Design the neck that joins a pool cleaner's mesh bag to its plastic collar.

- Datum: the face on which the collar's lugs rest in the cleaner's mouth; heights run up from it.
- Collar: 68.5 outside. Its lugs stand up to 2.5. The wall ends at 20; above that only two spring latches go on, to 36. Each is 14 wide, and slits part it from the wall from 26 below the datum upward.
- The owner frees the bag by pinching both latches inward by 5 mm, through the neck.
- The mouth's wall, 73 inside, surrounds the collar up to 18.
- The mesh panels start at 63 and are sewn on.
- A full bag pulls with 23 N. Leaves must slide through.
- Wet, chlorinated, in the sun. 100,000 a year.

The latches have to be worked through the neck, so it must be soft: a strip of coated cloth, sewn to the collar, does this where a moulded sleeve would resist the fingers. The stitches go through the collar's wall only and skip both latches: a row all round would tie them to the wall.

Between collar and mouth there is (73 − 68.5) / 2 = 2.25. The cloth is 1 thick, so even the lap, where it lies double, fits. The strip is about 228 long and rolls to 68.4 inside, snug on the collar, with its ends lapped by 10 for the seam.

It is 66 high, from 4 to 70. The lower edge clears the lugs by 1.5, and the top reaches 7 past the start of the mesh, which leaves room for a row of stitches. Between the latch tips and the mesh, 27 mm of cloth is free to give as they are pinched. A plain rectangle is cut on a steel-rule die with little waste.

The model, in CadQuery:

```python
"""Bag neck. A strip of coated cloth, rolled, lapped and sewn up the back.

z points up; the datum, the face on which the collar's lugs rest, is at z = 262.
"""

import math
import cadquery as cq

CLOTH = 1
SLEEVE_R, SLEEVE_Z, SLEEVE_LAP = 35.2, (266, 332), 17  # its ends lap by so many degrees, 10 mm


def polar(radius, angle, centre=(0, 0)):
    return (centre[0] + radius * math.cos(math.radians(angle)), centre[1] + radius * math.sin(math.radians(angle)))


SLEEVE_STEP = 0.26 * CLOTH
SLEEVE_ARCS = [(SLEEVE_STEP, SLEEVE_R - CLOTH - SLEEVE_STEP, 180), (-SLEEVE_STEP, SLEEVE_R - CLOTH + SLEEVE_STEP, 180 + SLEEVE_LAP)]  # centre x, inner radius, degrees

(x1, r1, arc1), (x2, r2, arc2) = SLEEVE_ARCS
c1, c2 = (x1, 0), (x2, 0)

neck = (
    cq.Workplane("XY")
    .workplane(offset=SLEEVE_Z[0])
    # the inner side, from the covered end round to the outer one
    .moveTo(*polar(r1, 180, c1))
    .threePointArc(polar(r1, 180 - arc1 / 2, c1), polar(r1, 180 - arc1, c1))
    .threePointArc(polar(r2, -arc2 / 2, c2), polar(r2, -arc2, c2))
    # and back along the outer side
    .lineTo(*polar(r2 + CLOTH, -arc2, c2))
    .threePointArc(polar(r2 + CLOTH, -arc2 / 2, c2), polar(r2 + CLOTH, 0, c2))
    .threePointArc(polar(r1 + CLOTH, 180 - arc1 / 2, c1), polar(r1 + CLOTH, 180, c1))
    .close()
    .extrude(SLEEVE_Z[1] - SLEEVE_Z[0])
)

result = neck
```
